- Carries a drone's propeller on its motor and centres it.
- Datum: the flat top of the motor's bell, on the shaft's axis.
- Motor: a 5 mm shaft stands 5.5 mm above the bell. Four M2.5 threads, 5 mm deep, lie on a 12 mm circle.
- Propeller: 5 mm bore, hub 16 mm in diameter and 5 mm thick. It is held by an M5 washer, 1 mm, and an M5 lock nut about 6 mm high.
- Load: 18 N of lift and 0.35 N m at up to 7,900 rpm. Half of the rotors turn clockwise, half anticlockwise.
- Runout shakes the camera, so shaft and propeller must share one axis.
- 480 a year; crews change propellers outdoors by hand tool.

Concentricity decides the process: the piece is turned from 7075-T6 bar, then held in a collet to ream the 5 mm bore. The motor's shaft centres it, and four screws carry the torque.

The boss is 19 mm across and 9.5 mm high. Counterbores 3.5 mm deep sink the screw heads below its face, so the propeller's hub lies flat and covers most of each head. Under the heads 6 mm of metal remain, and M2.5 x 10 screws enter the bell by 4 mm of its 5.

The M5 stud ends 26 mm above the bell. The hub occupies 9.5 to 14.5 mm, and the thread starts at 13.5 mm: the propeller is centred mostly on plain shank, and the nut can still clamp it. About 4 mm of stud stand beyond the nut.

Lift loads the stud with only 18 / 14.2 = 1.3 MPa. The lock nut serves both directions of rotation, so one adapter fits all motors.

CAD program (CadQuery, mm):

```python
"""Prop adapter."""

import cadquery as cq

M5 = 5
M2_5_CLEAR = 2.9
LEAD_IN = 0.3  # chamfer at the mouth of the bore for the motor's shaft
MOTOR_SHAFT = 5
SHAFT_STUB = 5.5
BELL_CIRCLE = 12
ADAPTER_D, ADAPTER_BOSS, ADAPTER_H, ADAPTER_BORE_DEEP = 19, 9.5, 26, 6.8
ADAPTER_EDGE = 0.4
ADAPTER_TIP = 0.6
ADAPTER_SINK_D, ADAPTER_SINK = 5, 3.5  # the screws' heads lie under the propeller's hub


def drilled(d, depth):
    """The room that a drill leaves above z = 0, with its point."""
    return (
        cq.Workplane("XZ")
        .polyline([(0, 0), (d / 2, 0), (d / 2, depth), (0, depth + 0.3 * d)])
        .close()
        .revolve(360, (0, 0, 0), (0, 1, 0))
    )


core = MOTOR_SHAFT - 0.2
stud = cq.Workplane("XY").circle(M5 / 2).extrude(ADAPTER_H).faces(">Z").edges().chamfer(ADAPTER_TIP)
adapter = (
    cq.Workplane("XY")
    .circle(ADAPTER_D / 2)
    .extrude(ADAPTER_BOSS)
    .edges("%CIRCLE")
    .chamfer(ADAPTER_EDGE)
    .union(stud)
    .cut(drilled(core, ADAPTER_BORE_DEEP))
)
adapter = (
    adapter.faces("<Z")
    .workplane(origin=(0, 0, 0))
    .cskHole(MOTOR_SHAFT, MOTOR_SHAFT + 2 * LEAD_IN, 90, depth=SHAFT_STUB + 0.5)
)
adapter = (
    adapter.copyWorkplane(cq.Workplane("XY", origin=(0, 0, ADAPTER_BOSS)))
    .polarArray(BELL_CIRCLE / 2, 45, 360, 4)
    .cboreHole(M2_5_CLEAR, ADAPTER_SINK_D, ADAPTER_SINK)
)

result = adapter
```
